We need the plate that ends a column and carries the beam of a blank feeder. The datum is the column's axis, with y along the beam.

The column below is a steel box section, 150 mm in x by 100 in y with a 5 mm wall, and the plate is joined to it for good. On top lies the beam's pad with four M16 threads at x ±55, y ±82. Bolts enter from below, each with a 30 mm washer. The beam above is 200 mm wide in x, and the plate shouldn't stick out beyond it.

When the carriage hits an end stop, the joint is bent with 2.2 kN m about x. Painted frame, indoors. Two go in each machine, 24 a year.

Bending about x pulls one pair of bolts with 2,200 / 0.164 = 13.4 kN. They sit 32 mm outside the column's face, so the plate bends there with 430 N m. At 170 mm wide and 15 mm thick the stress is 430,000 / 6,375 = 67 MPa, well within S235, which also welds to the column.

The outline is 170 × 220 mm. That leaves a 10 mm ledge for the weld on the column's short sides, 28 mm from the bolts' middles to the plate's ends, and 15 mm to the beam's edge on each side.

It is a flat piece, so it is laser-cut whole, with its 17.5 mm bolt holes. A window of 110 × 80 mm takes out 1 kg. It stays inside the column's bore, so the walls still stand on full plate.

CAD program (FreeCAD, mm):

```python
"""Column cap."""

import FreeCAD as App
import Part
from FreeCAD import Vector

JOINT_X, JOINT_Y, JOINT_BOLTS, JOINT_WINDOW = 170, 220, (110, 164), (110, 80)
COLUMN_CAP_T = 15
CLEAR = {4: 4.5, 5: 5.5, 6: 6.6, 8: 9, 10: 11, 12: 13.5, 16: 17.5}
Z = Vector(0, 0, 1)


def grid(across, along, x=0, y=0):
    """The four corners of a hole pattern."""
    return [(x + i * across / 2, y + j * along / 2) for i in (-1, 1) for j in (-1, 1)]


def level(points, z):
    return [Vector(x, y, z) for x, y in points]


def drill(shape, points, out, d, depth):
    """Holes from the face that looks along out."""
    return shape.cut([Part.makeCylinder(d / 2, depth, p, out * -1) for p in points])


def panel(width, height, radius, thickness):
    block = Part.makeBox(width, height, thickness, Vector(-width / 2, -height / 2, 0))
    corners = [e for e in block.Edges if e.BoundBox.ZLength > thickness / 2]
    return block.makeFillet(radius, corners)


def joint_plate(thickness, hole):
    plate = panel(JOINT_X, JOINT_Y, 12, thickness)
    plate = plate.cut(panel(*JOINT_WINDOW, 20, thickness))
    return drill(plate, level(grid(*JOINT_BOLTS), thickness), Z, hole, thickness)


def make_column_cap():
    return joint_plate(COLUMN_CAP_T, CLEAR[16])


result = make_column_cap()
Part.show(result)
```
